Four of these join the backing plate of a wall clock to the right side of its round rim, and show as level lines between the two. From the rim's centre, their axes lie 9 mm above and 6, 21 and 36 mm below. The rim is steel wire with an inner radius of 145 mm. The plate, 2 mm steel, ends on the right in an arc of 47 mm radius centred 3 mm right of the rim's centre; its back is free for joining, except where a movement case covers it up to 28.2 mm right of and below the centre. Together the four take a 20 N push toward the wall at the rim. With 4,000 clocks a year, 16,000 are needed.

One length for all four positions keeps 16,000 pieces a year a single item. At the rim, square ends of 3.5 mm wire meet the steel between 140.0 and 144.8 mm from the centre line. At 112 mm long, the inner ends then fall 28.0 to 32.8 mm out. Beside the movement case that leaves at least 3 mm free; the lowest rod passes below the case.

Each rod laps the back of the plate, by about 5 mm on the lowest and up to 17 mm on the others, which gives room for a weld out of sight.

If the four share the push equally, each takes 5 N. The longest free length is about 107 mm, so the stress is 5 × 107 / 4.21 mm³ = 127 MPa, against 235 for S235 mild steel. The wire is straightened, sheared square, welded in and powder coated with the frame.

The part in CadQuery (millimetres):

```python
"""Short rod."""

import cadquery as cq

WIRE = 3.5
SHORT_LENGTH = 112
length = SHORT_LENGTH

rod = cq.Workplane("YZ").circle(WIRE / 2).extrude(length)

result = rod
```
